- Lifts a motor's power socket off the housing, to make a dry room for its connections.
- Datum: the housing's flat top z = 0, on the socket's centreline.
- Below: four M3 threads 5.5 deep at 30 x 30; a lead outlet with a 16 mm grommet flange, 6 behind centre; an earth screw with an 8 mm washer, 8.5 in front and 2.5 aside.
- Above: socket with a 39 mm square foot, 5.5 thick, 3.4 holes at 30 x 30, washers 0.4 thick; insert 24 across; solder cups reach 6.5 down.
- Inside: three 3 mm leads, and an earth wire looped at radius 12.
- A gasket 35 outside, 29 inside, 2 thick at each end, squeezed by a fifth.
- The metal must be earthed through the housing.
- Height available: 43. Coolant spray. 3,000 a year.

A square tube with a round well has one section all the way up, so it is sawn from a 6063-T6 extrusion and needs only end faces, recesses and holes.

It is 40 square, just over the socket's foot, with a 29 mm well to match the gaskets. At 24.5 high it leaves 18 under the solder cups for the wire loop and the earth lug. The height also suits a stock screw: an M3 x 35 passes through a 0.4 washer, the 5.5 socket foot and the riser, and has 4.6 left in the housing.

Each end has a recess 35.6 across and 1.6 deep. The 2 mm gasket is squeezed to 1.6 as metal meets metal, which sets the squeeze and earths the riser through its foot, so that face is masked when the rest is powder coated. The socket's painted shell is earthed through serrated washers and its screws. The screw holes stay outside the recesses, with 1.7 of metal between.

The model, in FreeCAD:

```python
"""Riser. Its bare foot seats on a bare patch of the housing, which earths it."""

import FreeCAD as App
import Part
from FreeCAD import Vector

RISER_W, RISER_H, RISER_R = 40, 24.5, 3
WELL_D = 29
SOCKET_PITCH = 30
SOCKET_HOLE_D = 3.4
GASKET_SEAT_D = 35.6
GASKET_SET = 1.6
SOCKET_POINTS = [(i * SOCKET_PITCH / 2, j * SOCKET_PITCH / 2) for i, j in ((1, 1), (-1, 1), (-1, -1), (1, -1))]


def riser_section():
    """The extruded profile."""
    core_w = RISER_W - 2 * RISER_R
    core = Part.makePlane(core_w, core_w, Vector(-core_w / 2, -core_w / 2, 0))
    outline = core.makeOffset2D(RISER_R)
    well = Part.Face(Part.Wire(Part.makeCircle(WELL_D / 2)))
    return outline.cut(well).Faces[0]


riser = riser_section().extrude(Vector(0, 0, RISER_H))

cutters = [
    Part.makeCylinder(GASKET_SEAT_D / 2, GASKET_SET, Vector(0, 0, z))
    for z in (0, RISER_H - GASKET_SET)
]
cutters += [
    Part.makeCylinder(SOCKET_HOLE_D / 2, RISER_H, Vector(x, y, 0))
    for x, y in SOCKET_POINTS
]
for cutter in cutters:
    riser = riser.cut(cutter)

result = riser
Part.show(result)
```
